The control console of a coating machine needs its upper closure, which carries the keypad at a readable slope and keeps powder out. From the column's rear face at the console's top edge, the side walls run level for 35 mm, then fall 150 mm over the next 135 mm; they stand 217 mm apart inside, and the front corners are rounded to 15 mm inside. The keypad's frame is 190 x 165 mm, takes M4 screws from behind at 168 x 120 mm and carries a 150 x 130 mm circuit board on its back, which must go in from outside; two M5 threads lie under the level part, 21 mm from the column and 160 mm apart. One per machine, 120 a year.

One sheet can follow both the level part and the slope, so a single fold of 48 degrees replaces a joint where powder could enter. I cut it by laser from 1.5 mm DC01, 217 mm wide, and weld it between the side walls.

The lower corners are trimmed to follow the console's rounded corners with a 0.2 mm gap. Coating powder is finer than that, so sealant closes the seam.

The sloping face is about 200 mm long, enough for the 165 mm keypad frame. Its window is 156 x 136 mm. The board passes through with 3 mm on each side, and the frame still covers the opening by 17 mm at the sides and 14.5 mm above and below.

Four 4.5 mm holes take the frame's screws. Two 6.6 mm holes in the level part leave the M5 screws room for welding tolerance.

The part in build123d (millimetres):

```python
"""Console top, where it stands on the machine: the column's rear face lies at x = -75, the console's top edge at z = 1015, and the slope falls toward -x."""

import math
from build123d import *

Y = Vector(0, 1, 0)
Z = Vector(0, 0, 1)
SIDES = (-1, 1)
ON_FLOOR = (Align.CENTER, Align.CENTER, Align.MIN)
CLEAR = {3: 3.4, 4: 4.5, 5: 5.5, 6: 6.6, 8: 9, 10: 11}  # clearance holes for metric screws
SKIN = 1.5
COVER_REAR = -75
COVER_Y = 110
CONSOLE_REAR = -245
CONSOLE_BROW = 865
CONSOLE_TOP = 1015
CONSOLE_CREST = -110
CONSOLE_R, CORNER_STEP = 15, 15  # inside radius of its upright corners, and the degrees in which their edges are cut
DESK_SLOPE = math.atan2(CONSOLE_TOP - CONSOLE_BROW, CONSOLE_CREST - CONSOLE_REAR)
DESK = Plane((CONSOLE_REAR, 0, CONSOLE_BROW), -Y, (-math.sin(DESK_SLOPE), 0, math.cos(DESK_SLOPE)))
KEYPAD_UP = 111
KEYPAD = DESK.shift_origin(DESK.from_local_coords((0, KEYPAD_UP, 0)))
DESK_WINDOW, BEZEL_SCREWS = (156, 136), [(a * 84, b * 60) for a in SIDES for b in SIDES]
CREST_SCREWS = [(-96, s * 80) for s in SIDES]


def at(point, way=Z, across=None):
    """A place whose z points along way."""
    return Plane(point, x_dir=across, z_dir=way).location


def holes(points, way, d, depth):
    with Locations(*[at(p, way) for p in points]):
        Cylinder(d / 2, depth, align=ON_FLOOR, mode=Mode.SUBTRACT)


def folded(plane, points, t, radius=None):
    """The section of sheet t thick that lies left of a line through points; its inside radius is t unless one is given."""
    radius = radius or t
    near = [Vector(*p) for p in points]
    ways = [(b - a).normalized() for a, b in zip(near, near[1:])]
    lefts = [Vector(-w.Y, w.X) for w in ways]
    far = [p + (m + n) * (t / (1 + m.dot(n))) for p, m, n in zip(near, lefts[:1] + lefts, lefts + lefts[-1:])]
    with BuildSketch(plane, mode=Mode.PRIVATE) as sketch:
        Polygon(*[(p.X, p.Y) for p in near + far[::-1]], align=None)
        for k in range(1, len(near) - 1):
            outer, inner = (near[k], far[k]) if ways[k - 1].cross(ways[k]).Z > 0 else (far[k], near[k])
            fillet(sketch.vertices().sort_by_distance(outer)[0], radius + t)
            fillet(sketch.vertices().sort_by_distance(inner)[0], radius)
    return sketch.sketch


def side_view(plane, up, out=0):
    """x and z of a point so far up a sloping plane and so far out from it."""
    p = plane.from_local_coords((0, up, out))
    return p.X, p.Z


def console_corner(r, side):
    """Points at radius r round one of the console's upright corners, from its face to its flank."""
    centre = Vector(CONSOLE_REAR + SKIN + CONSOLE_R, side * (COVER_Y - SKIN - CONSOLE_R))
    return [centre + Vector(-r, 0).rotate(Axis.Z, -side * a) for a in range(0, 91, CORNER_STEP)]


def trim_corners(start, rise):
    """Fits the end of a sloping plate into the console's corners. Its inner or outer face passes through start and rises by so much for each mm of x."""
    for s in SIDES:
        arc = console_corner(CONSOLE_R - 0.2, s)
        edge = arc + [Vector(arc[-1].X, s * COVER_Y), Vector(CONSOLE_REAR - SKIN, s * COVER_Y), Vector(CONSOLE_REAR - SKIN, arc[0].Y)]
        extrude(Face(Wire.make_polygon([p + Z * (start[1] + (p.X - start[0]) * rise) for p in edge])), 2 * SKIN, both=True, mode=Mode.SUBTRACT)


with BuildPart() as part:
    extrude(folded(Plane.XZ, [(COVER_REAR, CONSOLE_TOP), (CONSOLE_CREST, CONSOLE_TOP), side_view(DESK, 1.5)], SKIN), COVER_Y - SKIN, both=True)
    trim_corners(side_view(DESK, 0), math.tan(DESK_SLOPE))
    with BuildSketch(KEYPAD):
        RectangleRounded(*DESK_WINDOW, 3)
    extrude(amount=-SKIN, mode=Mode.SUBTRACT)
    holes([KEYPAD.from_local_coords(p) for p in BEZEL_SCREWS], -KEYPAD.z_dir, CLEAR[4], SKIN)
    holes([(*p, CONSOLE_TOP) for p in CREST_SCREWS], -Z, CLEAR[6], SKIN)

result = part.part
```
